Each of the two pinion shafts in a 5 t hand chain hoist has a 12.95 mm journal that needs a bearing in a 19 mm hole of the 6 mm side plate. Measured outward from the plate's inner face, the load sheave's flank turns at −4.5 mm and the pinion's 23.4 mm shoulder at 10.7 mm, and round the journal's axis a radius of 12 mm is free inside the plate and 17 mm outside. The journal presses with 7 kN while turning at about 8 rpm, often starts under full load and has only the grease packed in at assembly; 6,000 bearings a year.

High load at very low speed suits a plain bronze bush: at 8 rpm the journal slides at only about 5 mm/s. CuAl10 is hard enough for the pressure and runs on grease.

Length matters most. In the plate's 6 mm alone the pressure would be 7,000 / (13 × 6) = 90 MPa. The bush is 14 mm long, which brings it down to 38 MPa. It stands 3.5 mm out of the plate on the inside, 1 mm from the sheave, and 4.5 mm on the outside, 0.2 mm from the pinion's shoulder.

The outer 4.5 mm is a 24 mm flange. It stops the bush as it is pressed in, and a pinion that drifts inward pushes it onto the plate instead of out of its hole. The body is turned to 19.05 mm for the press fit, which closes the bore by 0.03 to 0.04 mm. A bore made to 13 mm at once would leave the 12.95 mm journal only 0.01 to 0.02 mm of play instead of 0.05 mm, so it might bind. The bush is therefore bored to 12.8 mm, and reamed to 13 mm after pressing in.

The part in OpenSCAD (millimetres):

```openscad
// Plate bush. z runs outward from the middle of the load sheave;
// the side plate's inner face lies at z = INSIDE.

$fn = 96;

PRESS = 0.05;
INSIDE = 26;
PLATE_T = 6;
OUTSIDE = INSIDE + PLATE_T;
SHEAVE_W = 43;
RACE_END = 36.5;
BUSH_BORE = 13;  // once reamed, after pressing in
REAMING = 0.2;  // left in the bore for the reamer
BUSH_D = 19;
BUSH_FLANGE = 24;
CHAMFER = 0.6;

BUSH_START = SHEAVE_W / 2 + 1;

bore_r = (BUSH_BORE - REAMING) / 2;
bush_r = (BUSH_D + PRESS) / 2;
flange_r = BUSH_FLANGE / 2;

// The outline (r, z) of the bush, with chamfered ends.
rotate_extrude()
    polygon([
        [bore_r, BUSH_START],
        [bush_r - CHAMFER, BUSH_START],
        [bush_r, BUSH_START + CHAMFER],
        [bush_r, OUTSIDE],
        [flange_r, OUTSIDE],
        [flange_r, RACE_END - CHAMFER],
        [flange_r - CHAMFER, RACE_END],
        [bore_r, RACE_END]
    ]);
```
